Please design the runners under a coolant tank. The tank is welded from 1.9 mm stainless sheet, 842 mm wide and 1,245 long, and its front and back plates are welded on at the ends of that length. Full, it weighs about 300 kg on two runners.

Each runner stands on a flat steel track between two guide bars. The bars are 12.7 mm high with 53 mm between them. The tank's floor must be at least 45 mm above the track, so that the floor below can be washed. The runners are always wet with coolant and grit. There are 12 tanks a year, so 24 runners.

A runner welded to a stainless tank and standing in coolant should be stainless too. A rectangular tube gives height with little weight and has a flat face to weld to the tank's floor.

I take 60 x 40 x 2 mm and stand it upright. The height lifts the tank 60 mm. The width leaves about 6.5 mm on each side in the guides, enough for a welded tank that is not quite square. The 2 mm wall is close to the tank's 1.9 mm sheet, so neither burns away before the other melts.

This tube is a stock size in stainless. A section of 44.45 x 53.975 mm would sit closer in the guides, with about 4 mm on each side, but it is not a stock size, and 28 m a year is too little to have it rolled.

It is sawn to 1,185 mm and stops 30 mm short of each end of the tank, clear of the seams of the front and back plates. It has no other machining. It is passivated together with the tank after welding.

The part in CadQuery (millimetres):

```python
"""Skid."""

import cadquery as cq

TANK = (842, 1245)
SKID = (40, 60, 2)  # a stock size in stainless, stood upright


def oblong(a, b, r):
    return cq.Sketch().rect(a, b).vertices().fillet(r).reset()


def corner(wall):
    return 1.5 * wall


def tube(size, z0, z1):
    """A length of hollow section along Z."""
    w, h, wall = size
    plane = cq.Workplane("XY", origin=(0, 0, z0))
    outer = plane.placeSketch(oblong(w, h, corner(wall))).extrude(z1 - z0)
    bore = plane.placeSketch(
        oblong(w - 2 * wall, h - 2 * wall, corner(wall) - wall)
    ).extrude(z1 - z0)
    return outer.cut(bore)


result = tube(SKID, 30 - TANK[1] / 2, TANK[1] / 2 - 30)
```
